Two fingers of a robot hand swing round the palm in opposite directions, each on its own upright shaft. Design the gear for these shafts; 24 a year.

Datum: z = 0 at the shaft's lower end, z up.
- Shaft 9.95 mm in diameter up to z = 7, where a bearing 10 × 19 × 5 begins. Its inner ring is 12.9 mm across.
- The hand's roof is at z = 5, with a 16 mm hole round the shaft up to the bearing.
- A plate lies below, its face at z = −1.
- Mates with a gear of 20 teeth, module 0.8, 17.6 mm away, which is 4.5 mm wide from z = 0.
- Each finger swings 180°, with up to 0.6 N m.
- No room for a key or a set screw. Dry, greased at assembly.

At a centre distance of 17.6 mm and module 0.8, the gear has 24 teeth. They are 4.5 mm wide like their mate's and end 0.5 mm under the roof.

A boss, 12.5 mm across, goes on through the roof's 16 mm hole to z = 7. It touches only the bearing's inner ring, so the gear also holds the shaft in place along its axis. With the boss the 10 mm bore is 7 mm long, which gives the retaining compound 220 mm². At 0.6 N m it sees 120 N / 220 mm² = 0.55 MPa, so no key is needed.

Tooth force is 0.6 / 0.0096 = 63 N, about 50 MPa at the root. Stainless 303 carries that easily and cuts well. The blank is turned and reamed in one go, then hobbed.

The part in CadQuery (millimetres):

```python
"""Spread gear. Its lower face, the brief's z = 0, lies at z = 44 here; z is up in both."""

import math
import cadquery as cq


def polar(radius, angle):
    return radius * math.cos(math.radians(angle)), radius * math.sin(math.radians(angle))


HAND_H = 56
SPREAD_GEARS, SPREAD_GEAR_Z, SPREAD_GEAR_W = (0.8, 20, 24), 44, 4.5


def teeth(module, count, start, width, backlash=0.06):
    """Involute teeth of 20 degrees; one tooth is centred on +x."""
    pressure = math.radians(20)
    pitch = module * count / 2
    base, tip, root = pitch * math.cos(pressure), pitch + module, pitch - module * 1.25
    involute = lambda a: math.tan(a) - a
    half = math.pi / 2 / count - backlash / 2 / pitch + involute(pressure)
    flank = [(r, math.degrees(half - involute(math.acos(min(base / r, 1))))) for r in (base, base + 0.4 * (tip - base), tip)]
    step = 360 / count
    outline = cq.Workplane("XY", origin=(0, 0, start)).moveTo(*polar(root, -flank[0][1]))
    for k in range(count):
        a = step * k
        rise, fall = [polar(r, a - h) for r, h in flank], [polar(r, a + h) for r, h in flank[::-1]]
        outline = (
            outline.lineTo(*rise[0])
            .threePointArc(rise[1], rise[2])
            .threePointArc(polar(tip, a), fall[0])
            .threePointArc(fall[1], fall[2])
            .lineTo(*polar(root, a + flank[0][1]))
            .threePointArc(polar(root, a + step / 2), polar(root, a + step - flank[0][1]))
        )
    return outline.close().extrude(width)


count = SPREAD_GEARS[2]
bore = 10
boss = 12.5

result = (
    teeth(SPREAD_GEARS[0], count, SPREAD_GEAR_Z, SPREAD_GEAR_W)
    .faces(">Z")
    .workplane()
    .circle(boss / 2)
    .extrude(HAND_H - 5 - SPREAD_GEAR_Z - SPREAD_GEAR_W)
    .faces(">Z")
    .workplane()
    .hole(bore)
)
```
